Design the bottom half of a robot car's controller case. The origin is the middle of the parting plane, with y rearward and z up, in mm.

The upper half meets it at z 0 on a 96 × 93 outline with cut corners. A separate cap, 2 thick, closes the front between x ±42.3. Four M4 posts carry the case at x ±28.5, y −32 and 33, with their shoulders at z −10.

The circuit board's underside lies at z 4. Under it hang five sockets a side, 12.8 wide and 14.4 apart, reaching down to z −1 with their mouths at x ±48. At the rear are a 9 wide supply socket at x −17, down to z −7, and a USB plug at x 0 that needs 11 × 7, centred at z 2.7. Tapping screws of 2.2 come from below at (±32, −21) and (±8, 28). They bite into 4.3 mm spigots of the upper half, which pass through the board and end at z 3.45.

Children lift the car by its case, 8 N in all. Dry rooms. Make 3,000 yearly.

Sockets on three sides and bosses inside call for a moulding, and 3,000 a year pays for a simple mould. I use ABS with 1.8 mm walls, thinned to 1.4 mm at the rim of the front corners, beside the cap.

The socket notches run out at the parting. Their edges lean 3°, so core and cavity shut on each other there and no slides are needed.

Each post screws into a heat-set M4 insert in a 10.4 mm boss. The hole is 7.5 mm deep and leaves 1.8 mm of plastic above it. Lifting puts only 2 N on each boss.

Four wells rise to z 4 and carry the board. The tapping screws pass up through them, with their heads seated deep inside the wells. Two 3 mm props at (±33, 21) support the board where no screw does.

The front is left open for the cap, with 0.25 mm of clearance in the seam. All bosses have a 0.45 mm radius at the floor.

CAD program (CadQuery, mm):

```python
"""Lower shell."""

from math import cos, radians, tan
import cadquery as cq

DRAFT = 1.0
SLIM_DRAFT = 0.6  # ribs, bosses and bores
SHUT_DRAFT = 3  # edges along which a mould's halves shut on each other
ROOT_R = 0.45  # where ribs, bosses and walls meet a floor
CLEAR = 0.25  # round what stands in a window, and in the seams between mouldings
GRIP = 0.04  # added at the mouth of an insert's hole, which narrows with its draft
TAPPING_CLEAR = 2.4
TAPPING_RECESS = 4.7
INSERT_KNURL = 6.3
INSERT_HOLE = 5.6
INSERT_BORE, INSERT_BOSS_D, INSERT_BOSS_H = 7.5, 10.4, 9.3
POST_X = 28.5
POST_YS = (49, 114)
CASE_Y, CASE_W, CASE_L, CASE_BELOW, WALL = 81, 96, 93, 10, 1.8
FRONT_CORNER, REAR_CORNER = (35, -CASE_L / 2), (38.5, CASE_L / 2)
SIDE_START, SIDE_END = (CASE_W / 2, -35.5), (CASE_W / 2, 35.5)
KEEL_BEVEL = ((CASE_W / 2, -5), (42.5, -CASE_BELOW))
SEAM_X, CAP_WALL = 42.3, 2
SEAM_THINNING = 0.4
BOARD_Z = 4
CASE_SCREWS, BOARD_PROPS, PROP_D = [(32, -21), (8, 28)], [(33, 21)], 3
SPIGOT_HOLE = 4.5
SPIGOT_SINK = 0.8
WELL_D = 7.2
WELL_SEAT_Z = 1.2
PORTS, PORT_PITCH = 5, 14.4
PORT_CLEAR = 0.15  # beside a port, at the root of the upper half's notch; at least 0.3 in this half
JACK_X, USB_X = -17, 0  # on the rear face
USB, USB_WINDOW = (7.5, 7.6, 2.7), (11, 7)  # USB micro-B
JACK_WIDE = 9  # body width
JACK_HIGH = 11  # height of the front block
PORT_WIDTH, PORT_HEIGHT = 12.8, 5  # Molex 5268 pattern
FACET = (cq.Vector(*SIDE_START) - cq.Vector(*FRONT_CORNER)).normalized()  # along the front corner facet
FACET_IN = cq.Vector(-FACET.y, FACET.x)
SEAM = cq.Vector(*FRONT_CORNER) + FACET * ((SEAM_X - FRONT_CORNER[0]) / FACET.x)


def both(points):
    """The points and their mirror images across x = 0."""
    return [(s * x, y) for x, y in points for s in (1, -1)]


def symmetric(half):
    """A closed outline from its +x half."""
    return [*half, *[(-x, y) for x, y in reversed(half)]]


def cone(d, height, draft=SLIM_DRAFT):
    """A drafted pin, d across at z = 0, that narrows towards z = height."""
    end = d / 2 - abs(height) * tan(radians(draft))
    return (
        cq.Workplane("XZ")
        .polyline([(0, 0), (d / 2, 0), (end, height), (0, height)])
        .close()
        .revolve(360, (0, 0, 0), (0, 1, 0))
    )


def place(tool, points, z):
    """Copies of the tool at these points, at height z."""
    shape = tool.val()
    return cq.Workplane(origin=(0, 0, z)).pushPoints(points).eachpoint(lambda loc: shape.moved(loc))


def insert_hole():
    """For an M4 heat-set insert, up from the face at z = 0."""
    return cone(INSERT_HOLE + GRIP, INSERT_BORE).union(cone(INSERT_KNURL, 0.4, 45))


def walls(half, draft=DRAFT, inset=0):
    """A block within the walls round the plan, drafted downwards from the parting."""
    plan = cq.Workplane("XY").polyline(symmetric(half)).close()
    if inset:
        plan = plan.offset2D(-inset / cos(radians(draft)))
    return plan.extrude(-CASE_BELOW - 1, taper=draft)


def keel(inset=0):
    """A block along y with the bottom and the bevels of the case."""
    (x1, z1), (x0, z0) = KEEL_BEVEL
    section = (
        cq.Workplane("XZ")
        .polyline(symmetric([(x0, z0), (x0 + 3 * (x1 - x0), z0 + 3 * (z1 - z0))]))
        .close()
    )
    if inset:
        section = section.offset2D(-inset)
    return section.extrude(CASE_L, both=True)


def lower_body():
    return walls([FRONT_CORNER, SIDE_START, SIDE_END, REAR_CORNER]).intersect(keel())


def lower_room():
    """The room inside the lower shell. Its front and corners lean as the core must where it shuts on the cavity, behind the cap."""
    beyond = (2 * SIDE_START[0] - FRONT_CORNER[0], 2 * SIDE_START[1] - FRONT_CORNER[1])
    front = walls([FRONT_CORNER, beyond, (beyond[0], CASE_L)], SHUT_DRAFT, WALL - SEAM_THINNING)
    rest = walls([(CASE_W / 2, -CASE_L), SIDE_END, REAR_CORNER], DRAFT, WALL)
    return front.intersect(rest).intersect(keel(WALL)).edges("not >Z").fillet(ROOT_R)


def cap_band(gap, z, reach=12):
    """The plan of the front cap, grown by the gap and running out ahead of the case."""
    end, depth = SEAM + FACET * gap, CAP_WALL + gap
    inner = end + FACET_IN * depth
    corner = inner - FACET * ((inner.y - FRONT_CORNER[1] - depth) / FACET.y)
    outer = end - FACET_IN * reach
    points = symmetric([(p.x, p.y) for p in (outer, inner, corner)])
    return cq.Wire.makePolygon([cq.Vector(x, y, z) for x, y in points], close=True)


def cap_room(height):
    """What a shell leaves free for the cap; the seam opens with the draft."""
    bands = [cap_band(CLEAR, 0), cap_band(CLEAR + abs(height) * tan(radians(SLIM_DRAFT)), height)]
    return cq.Workplane(obj=cq.Solid.makeLoft(bands, True))


PORT_YS = [(k - (PORTS - 1) / 2) * PORT_PITCH for k in range(PORTS)]


def windows(reach=4):
    """The notches for the sockets, running out through the wall. They open towards the parting, where both shells' are of one width."""
    usb_z = BOARD_Z - USB[2] / 2
    rear = [
        (JACK_X, JACK_WIDE + 2 * CLEAR, BOARD_Z - JACK_HIGH - CLEAR, BOARD_Z + CLEAR),
        (USB_X, USB_WINDOW[0], usb_z - USB_WINDOW[1] / 2, usb_z + USB_WINDOW[1] / 2),
    ]

    def notch(centre, width, low, high):
        mouth = width / 2 + max(high, -low) * tan(radians(SHUT_DRAFT))
        root = mouth - abs(low) * tan(radians(SHUT_DRAFT))
        return [(centre + mouth, 0), (centre + root, low), (centre - root, low), (centre - mouth, 0)]

    notches = cq.Workplane("XY")
    for y in PORT_YS:
        points = notch(y, PORT_WIDTH + 2 * PORT_CLEAR, BOARD_Z - PORT_HEIGHT - CLEAR, BOARD_Z + CLEAR)
        for x in (CASE_W / 2 - 3, -CASE_W / 2 - reach):
            notches.add(cq.Workplane("YZ", origin=(x, 0, 0)).polyline(points).close().extrude(reach + 3))
    for place_and_size in rear:
        notches.add(
            cq.Workplane("XZ", origin=(0, CASE_L / 2 + reach, 0))
            .polyline(notch(*place_and_size))
            .close()
            .extrude(reach + 3)
        )
    return notches


POST_PLACES = both([(POST_X, y - CASE_Y) for y in POST_YS])
SCREW_PLACES = both(CASE_SCREWS)

floor = WALL - CASE_BELOW
shell = (
    lower_body()
    .cut(lower_room())
    .union(place(cone(INSERT_BOSS_D, INSERT_BOSS_H), POST_PLACES, -CASE_BELOW))
    .union(place(cone(PROP_D, BOARD_Z - floor), both(BOARD_PROPS), floor))
    # screw wells that carry the board
    .union(place(cone(WELL_D, floor - BOARD_Z, -SLIM_DRAFT), SCREW_PLACES, BOARD_Z))
)
shell = shell.edges("%CIRCLE").filter(lambda e: abs(e.Center().z - floor) < 1e-4).fillet(ROOT_R)

screws = cq.Workplane("XY", origin=(0, 0, BOARD_Z)).pushPoints(SCREW_PLACES)
shell = (
    shell.cut(place(insert_hole(), POST_PLACES, -CASE_BELOW))
    .cut(screws.circle(SPIGOT_HOLE / 2).extrude(-SPIGOT_SINK))
    .cut(screws.circle(TAPPING_CLEAR / 2).extrude(-BOARD_Z))
    .cut(place(cone(TAPPING_RECESS, -CASE_BELOW - WELL_SEAT_Z, -SLIM_DRAFT), SCREW_PLACES, WELL_SEAT_Z))
    .cut(windows())
    .cut(cap_room(-CASE_BELOW - 1))
)

result = shell
```
